Design the end piece that carries a robot's pivot pin in one ear of a fork, closes the joint and presses on the bearing's inner ring. From the joint's middle plane, the ring with its shim ends at 42 mm, and a shaft seal runs at 62 mm diameter up to 50 mm. The ear is bored 62 mm from 54 to 84 mm, where it has a flat outer face. The pin, 50 mm thick, ends at 93.5 mm and has four M6 threads on an 18 mm radius. A 5 mm peg stands 6 mm out of the ear at 36.5 mm radius. Each ear takes 52.5 kN. A cover disc of 128 mm is bonded on last, against dust and water; 400 joint ends are built a year.

One turned piece does four jobs: pin seat, seal track, clamp and lid. C45 bar is strong enough, since 52.5 kN on 62 × 30 mm of ear is only 28 MPa.

The hub is 62 mm less 0.04 mm of play, and runs from the bearing's shim to the ear's face. The seal's lip rides on its inner end. Its 50 mm bore takes the pin and leaves a 6 mm wall, which the ear backs up.

The flange is 130 mm across and 20 mm thick. It seats on the ear and gives the cover disc a flat to stick to. The bore stops 10 mm short of the outer face. Four countersunk M6 screws go through that floor into the pin, with their heads flush under the disc.

A 5.5 mm blind hole, 11 mm deep, drops over the peg and keeps the cap from turning and working its screws loose.

The model, in CadQuery:

```python
"""Tail cap."""

import math
import cadquery as cq

LEAD_IN, PLAY = 1, 0.04
CLEAR = {5: 5.5, 6: 6.6}
SINK = 2.24  # ISO 10642: the head, in diameters
REAR_LINK_W = 100

# half widths: the boss, the caps' seats, the caps' faces
boss, seat, face = REAR_LINK_W / 2, 84, 104
cap_d = 130

BEARINGS = {"33010": (50, 80, 24, 62, 8)}
CAP_SCREWS = {"33010": (6, 20, 18)}  # thread, length, radius; four in each cap
CAP_PEGS = {"33010": (5, 16, 36.5)}  # diameter, length, radius; a peg in the ear keeps each cap from turning
CAP_FLOOR = 10
PEG_PROUD = 6
SHIM = 1  # the one at the spacer is peeled to the bearings' preload, those at the hubs until the caps just seat on the ears


def drill_point(d):
    return d / 2 / math.tan(math.radians(59))


bore_d, _, _, spigot_d, cone_inset = BEARINGS["33010"]
screw_d, _, screw_r = CAP_SCREWS["33010"]
peg_d, _, peg_r = CAP_PEGS["33010"]

cone_face = boss - cone_inset - LEAD_IN  # how far from a pivot's middle its bearings end
hub_end = cone_face + SHIM
bore_r = bore_d / 2
spigot_r = (spigot_d - PLAY) / 2
cap_r = cap_d / 2

# The turned cap with its blind bore, as (radius, z)
cap = (
    cq.Workplane("XZ")
    .polyline([
        (bore_r + LEAD_IN, hub_end),
        (spigot_r - LEAD_IN, hub_end),
        (spigot_r, hub_end + LEAD_IN),
        (spigot_r, seat),
        (cap_r - LEAD_IN, seat),
        (cap_r, seat + LEAD_IN),
        (cap_r, face - LEAD_IN),
        (cap_r - LEAD_IN, face),
        (0, face),
        (0, face - CAP_FLOOR),
        (bore_r, face - CAP_FLOOR),
        (bore_r, hub_end + LEAD_IN),
    ])
    .close()
    .revolve(360, (0, 0), (0, 1))
)

# Countersunk screws through the floor
cap = (
    cap.faces(">Z")
    .workplane(origin=(0, 0, face))
    .polarArray(screw_r, 45, 360, 4)
    .cskHole(CLEAR[screw_d], SINK * screw_d, 90)
)

# Drilled hole for the peg
peg_hole_d, peg_depth = CLEAR[peg_d], PEG_PROUD + 5
peg_hole = (
    cq.Workplane("XZ", origin=(peg_r, 0, seat))
    .polyline([
        (0, 0),
        (peg_hole_d / 2, 0),
        (peg_hole_d / 2, peg_depth),
        (0, peg_depth + drill_point(peg_hole_d)),
    ])
    .close()
    .revolve(360, (0, 0), (0, 1))
)

result = cap.cut(peg_hole)
```
